One finger pulls this trigger straight back to fire a torch's piezo igniter. Datum: the centre of the igniter's plunger tip at rest; back and up are positive.

- Plunger: 4.4 mm square, 4.5 mm stroke, 20 N. Its spring also returns the trigger.
- Igniter case: 6 mm square, from +10 mm back.
- The housing's channel is 9.6 mm wide, with its floor 8.3 mm below the datum, from +9.6 mm back; ahead of that it is open below. Its front wall, 6 mm ahead of the datum, stops the return.
- Guide grooves on both sides: 1.6 mm high, centred 7.7 mm above the datum.
- The shelf under the igniter has its lower face 4.1 mm below the datum, from +21 to +26.5 mm.
- The finger may pull as low as 14 mm below the datum. It must not jam there or need more than 40 N.
- 300,000 a year, in a cheap torch.

A pull in line with the plunger is easy; a pull at the bottom tips the trigger and can jam it. So it is guided at two places far apart. A rail, 11.2 mm wide and 1.2 mm thick, slides in the grooves above. A tail runs 23 mm behind the plunger's tip, under the igniter's shelf with 0.2 mm of play. I estimate 29 to 35 N at the very tip, to be tested.

The front is hollowed to a radius of about 14 mm for the finger, and a spur below keeps it from slipping off. Edges there are rounded by 1.3 mm.

It is injection moulded in ABS, parted on the middle plane. One slide cores the back, the tail and the spur, which leaves side walls from 1.2 mm at the tail to 1.6 mm at the spur. The plunger bears on the pocket's floor, where 3.4 mm of plastic lies between it and the finger. The body is 9.2 mm wide, 0.2 mm clear of the channel on each side.

The model, in FreeCAD:

```python
"""Trigger. X points back and Z up; the brief's datum, the centre of the plunger's tip at rest, lies at (13, 0, -15.5)."""

import math

import FreeCAD as App
import Part
from FreeCAD import Vector

DRAFT, RIB_DRAFT = 1, 0.7
PLAY = 0.2  # between mouldings that slide
RIB = 1
TRIGGER_HALF, TRIGGER_WALL, TRIGGER_EDGE = 4.6, 1.2, 1.3
TRIGGER_FRONT, TRIGGER_REAR, TRIGGER_TOP, TRIGGER_BOTTOM = 7, 28, -7.2, -23.6
FINGER_ARC = [(TRIGGER_FRONT, -11.5), (10.7, -20), (7.2, -30.4)]
SPUR = [(13.9, -29.8), (16, TRIGGER_BOTTOM)]
RAIL_HALF, RAIL_T, RAIL_FRONT = 5.6, 1.2, 11
IGNITER_W = -15.5
IGNITER_CASE = 6
PLUNGER_U = 13
SHELF_W = IGNITER_W - (IGNITER_CASE + PLAY) / 2 - RIB  # underside of the igniter's shelf
TAIL_U, TAIL_TOP = 36, SHELF_W - PLAY  # the trigger's tail runs under the shelf, so that a pull on the spur doesn't cock it


def polygon(points):
    """Wire through (x, z) points on the middle plane."""
    return Part.makePolygon([Vector(x, 0, z) for x, z in points])


def drafted_half(outline, width):
    """Loft from an outline on the middle plane to its drafted, sharp-cornered copy at -width."""
    inset = width * math.tan(math.radians(DRAFT))
    end = outline.makeOffset2D(-inset, 2).Wires[0].translated(Vector(0, -width, 0))
    return Part.makeLoft([outline, end], True)


def pocket(x, z, width, height, depth, draft):
    """Round-cornered hollow that narrows from its mouth at x towards the front."""
    radius = 0.6
    a, b = width / 2 - radius, height / 2 - radius
    corners = [(-a, -b), (a, -b), (a, b), (-a, b), (-a, -b)]
    core = Part.makePolygon([Vector(x, y, z + w) for y, w in corners])
    inset = depth * math.tan(math.radians(draft))
    mouth = core.makeOffset2D(radius).Wires[0]
    floor = core.makeOffset2D(radius - inset).Wires[0].translated(Vector(-depth, 0, 0))
    return Part.makeLoft([mouth, floor], True)


def trigger_pockets():
    """Hollows in the trigger's back and spur; the igniter's plunger bears on the floor."""
    half, top, bottom = TRIGGER_HALF - TRIGGER_WALL, TRIGGER_TOP - TRIGGER_WALL, TRIGGER_BOTTOM + TRIGGER_WALL
    back = pocket(TAIL_U, (top + bottom) / 2, 2 * half, top - bottom, TAIL_U - PLUNGER_U, RIB_DRAFT)
    plunger = pocket(PLUNGER_U, top - 2.2, 2 * half - 0.8, 3.6, 3.5, DRAFT)
    spur = pocket(SPUR[1][0] + 1, TRIGGER_BOTTOM - 2.3, 2 * half - 0.8, 3.6, 4.6, DRAFT)
    return back.fuse([plunger, spur])


# round the finger arc's lower corner
start, middle, corner = [Vector(x, 0, z) for x, z in FINGER_ARC]
finger = Part.Circle(start, middle, corner)
tip_radius = 1.8
reach = finger.Radius + tip_radius
along = (Vector(SPUR[0][0], 0, SPUR[0][1]) - corner).normalize()
up = Vector(-along.z, 0, along.x)
offset = corner + up * tip_radius - finger.Center
run = offset.dot(along)
centre = finger.Center + offset + along * (math.sqrt(run**2 - offset.dot(offset) + reach**2) - run)
to_finger = (finger.Center - centre) * (1 / reach)
arc_end = centre + to_finger * tip_radius
line_start = centre - up * tip_radius
tip_middle = centre + (to_finger - up).normalize() * tip_radius

# trigger and rail stand proud at first, and are then trimmed to one drafted top
proud_top = TRIGGER_TOP + 1
side = polygon(
    [
        (line_start.x, line_start.z),
        SPUR[0],
        SPUR[1],
        (TAIL_U, TRIGGER_BOTTOM),
        (TAIL_U, TAIL_TOP),
        (TRIGGER_REAR, TAIL_TOP),
        (TRIGGER_REAR, proud_top),
        (TRIGGER_FRONT, proud_top),
        FINGER_ARC[0],
    ]
)
outline = Part.Wire(
    [
        Part.Arc(start, middle, arc_end).toShape(),
        Part.Arc(arc_end, tip_middle, line_start).toShape(),
    ]
    + side.Edges
)

trigger = drafted_half(outline, TRIGGER_HALF)
edges = [
    e
    for e in trigger.Edges
    if e.CenterOfMass.y < -TRIGGER_HALF + 0.01
    and e.CenterOfMass.z < FINGER_ARC[0][1]
    and e.CenterOfMass.x < TRIGGER_REAR - 1
]
trigger = trigger.makeFillet(TRIGGER_EDGE, edges)

rail = polygon(
    [
        (RAIL_FRONT, TRIGGER_TOP - RAIL_T),
        (TRIGGER_REAR - 1, TRIGGER_TOP - RAIL_T),
        (TRIGGER_REAR - 1, proud_top),
        (RAIL_FRONT, proud_top),
        (RAIL_FRONT, TRIGGER_TOP - RAIL_T),
    ]
)
trim = Part.makeBox(TAIL_U, 8, 3, Vector(0, -7, TRIGGER_TOP))
trim = trim.rotated(Vector(0, 0, TRIGGER_TOP), Vector(1, 0, 0), DRAFT)
trigger = trigger.fuse(drafted_half(rail, RAIL_HALF)).cut(trim).removeSplitter()

result = trigger.fuse(trigger.mirror(Vector(0, 0, 0), Vector(0, 1, 0))).cut(trigger_pockets())
Part.show(result)
```
